A lifting platform rises 60 mm through a hatch in a carrier's fixed cover. Close the hatch round it, so that no finger (12 mm) reaches links or gear at any height.

Datum: the platform's turning axis and the carrier plate's top, lift down; x forward. The hatch is round-ended, 604 mm across by 504 mm lengthwise, 27.4 to 31.4 mm up. It stays put as the plate rises. On its way the plate sways back by up to 2.3 mm; at both ends of the lift it stands true.

The plate has four standoffs, 22 mm high with M4 threads, at (±165, ±112). A turntable 480 mm across turns above your part, its underside 29 mm up. Through your part come a gear ring of 366 mm, a pinion of 66 mm at (198, -70), and an 8 mm sensor at (-200, 0). At the hatch's front edge a rod 13 mm wide, near x's line, reaches up to 24.9 mm below datum.

Hand pressure only. 200 a year; little tool money.

The part travels with the plate, so it must be a deep lid whose skirt still fills the hatch when raised. After 60 mm of lift the hatch lies 28.6 to 32.6 mm below the datum; the skirt reaches down to 31.5 mm, so it never leaves it.

A lid this large at 200 a year suits vacuum forming in ABS: one raised tool, then the router. It is 56 mm high with a 2.5 mm wall. The tool asks for draft, so the sides lean in by 3°. The gap to the hatch is 5 mm at the foot and 8 mm near the top. The plate's sway on the way up leaves at least 4 mm behind and at most 9 mm in front. With the lift down, the rounded upper edge (8 mm radius) lies just below the hatch and leaves 11 mm, the widest place.

The top lies on the standoffs at 24.5 mm. With button heads of 2.2 mm that leaves 2.3 mm under the turntable.

The router cuts one opening that follows ring and pinion with 2 mm of play, with a 16 mm slot for the sensor. The slot is drawn about the turning axis, so it runs as far to the front, where nothing needs it. There it lies under the turntable, with 4.5 mm between, and lets no finger in. A notch 22 mm wide and 10 mm high in the front of the skirt clears the rod. With the lift up it stands above the hatch and leaves 9 mm, still too little for a finger.

The part in build123d (millimetres):

```python
"""Hood. Rises with the carrier plate, and its skirt never leaves the hatch: no finger gets at the gear or the links.

z = 0 is the skirt's foot, 31.5 mm below the datum.
"""

from math import cos, radians, sin, tan
from build123d import *

def polar(r, angle, centre=(0, 0)):
    return (centre[0] + r * cos(radians(angle)), centre[1] + r * sin(radians(angle)))


def corners(x, y, centre=(0, 0)):
    return [(centre[0] + i * x, centre[1] + j * y) for i in (1, -1) for j in (1, -1)]


CLEAR = {3: 3.4, 4: 4.5, 5: 5.5, 6: 6.6, 8: 9, 10: 11}
HATCH_L, HATCH_W = 604, 504  # the hatch, across and lengthwise
HOOD_GAP, HOOD_H, HOOD_T, HOOD_R, HOOD_DRAFT, HOOD_NOTCH = 5, 56, 2.5, 8, 3, (22, 10)  # the finger guard in the hatch
HOOD_HOLES = corners(165, 112)
HOOD_PLAY = 2
HOOD_EYE = 16
ZERO_R = 200
MODULE = 3
RING_TEETH = 120
PINION_TEETH = 20
PINION_ANGLE = -19.5
PINION_AT = polar(MODULE * (RING_TEETH + PINION_TEETH) / 2, PINION_ANGLE)


def holes(places, d, plane=Plane.XY):
    with Locations(plane), Locations(*places):
        Hole(d / 2)


def hood_body(inset, bottom=0):
    """The hood as one solid, or the room this far inside it."""
    gap = HOOD_GAP + inset + bottom * tan(radians(HOOD_DRAFT))
    with BuildPart() as body:
        with BuildSketch(Plane.XY.offset(bottom)):
            SlotOverall(HATCH_L - 2 * gap, HATCH_W - 2 * gap, rotation=90)
        extrude(amount=HOOD_H - inset - bottom, taper=HOOD_DRAFT)
        fillet(body.edges().group_by(Axis.Z)[-1], HOOD_R - inset)
    return body.part


def hood_opening():
    """Room for the ring's teeth, the pinion and the sensor, whose slot runs as far to the front."""
    with BuildSketch() as outline:
        Circle(MODULE * (RING_TEETH + 2) / 2 + HOOD_PLAY)
        with Locations(PINION_AT):
            Circle(MODULE * (PINION_TEETH + 2) / 2 + HOOD_PLAY)
        SlotCenterPoint((0, 0), (-ZERO_R, 0), HOOD_EYE)
    return outline.sketch


with BuildPart() as hood:
    add(hood_body(0))
    add(hood_body(HOOD_T, -HOOD_T), mode=Mode.SUBTRACT)
    extrude(hood_opening(), HOOD_H, mode=Mode.SUBTRACT)
    with BuildSketch(Plane.YZ):
        Rectangle(HOOD_NOTCH[0], 2 * HOOD_NOTCH[1])  # for the radius rod
    extrude(amount=HATCH_W, mode=Mode.SUBTRACT)
    holes(HOOD_HOLES, CLEAR[4])

result = hood.part
```
